- Joins a small motor to the gearhead beside it in a robot's wrist. A short belt links their shafts behind the bracket.
- Datum: the gearhead's axis, on its rear face. The motor's axis is parallel, 30 mm away, and its front face lies in the same plane.
- Gearhead: 28 mm across, 4 mm input shaft, two M2.5 threads on a 10 mm radius, square to the line of centres.
- Motor: 28 mm across, with the same shaft and threads.
- Belt: 2GT, 6 mm wide, on 18-tooth pulleys 13 mm across. They begin 2.5 mm behind the datum plane. The belt needs about 1.5 mm of adjustment in length each way.
- Belt pull 12 N at peak; motor about 0.1 kg.
- Nothing should stand out past the two bodies.
- 30 a year, in a dry room.

Both faces lie in one plane, so a flat plate does the job: 5052, 2 mm thick, lasered complete. It leaves 0.5 mm to the pulleys.

The outline is two half rounds of 13.5 mm radius on the two axes, 57 × 27 mm overall, just inside the 28 mm bodies.

At the gearhead the holes are round: 7 mm for the shaft and 2.9 mm for the screws. At the motor all three are slots, 1.5 mm longer than wide, along the line of centres. The motor slides 0.75 mm each way, and the belt, with two strands, gains or loses 1.5 mm. No separate tensioner is needed.

The belt pulls about 5.5 mm behind the plate's middle. With 25 N in both strands together, the section through the motor's screws (14.2 mm left of 27) sees 25 × 5.5/9.5 = 14 MPa.

The part in OpenSCAD (millimetres):

```openscad
// J7 motor bracket.
//
// The gearhead's axis stands at x = -37, y = -15, and the motor's at x = -37.5, y = 15.
// Both bodies sit on the face at z = 2, the datum plane; the pulleys lie below z = 0.

$fn = 96;

clear = 2.9;  // for an M2.5 screw
rear = [2.5, 10];  // the screws' size, and their distance from the axis
axle = 4;
thick = 2;
travel = 1.5;  // the motor slides on it, to tension the short belt
at = [-37, -15];
motor_at = [-37.5, 15];

way = atan2(motor_at.y - at.y, motor_at.x - at.x);
r = rear[0] + rear[1] + 1;

module slot(d, travel) {
    hull()
        for (x = [-travel / 2, travel / 2])
            translate([x, 0])
                circle(d = d);
}

// The axle's opening and the two screws' beside it, all lengthened by the travel.
module openings(at, travel = 0) {
    translate(at)
        rotate(way) {
            slot(axle + 3, travel);
            for (y = [-rear[1], rear[1]])
                translate([0, y])
                    slot(clear, travel);
        }
}

module bracket_outline() {
    difference() {
        hull()
            for (p = [at, motor_at])
                translate(p)
                    circle(r);
        openings(at);
        openings(motor_at, travel);
    }
}

linear_extrude(thick)
    bracket_outline();
```
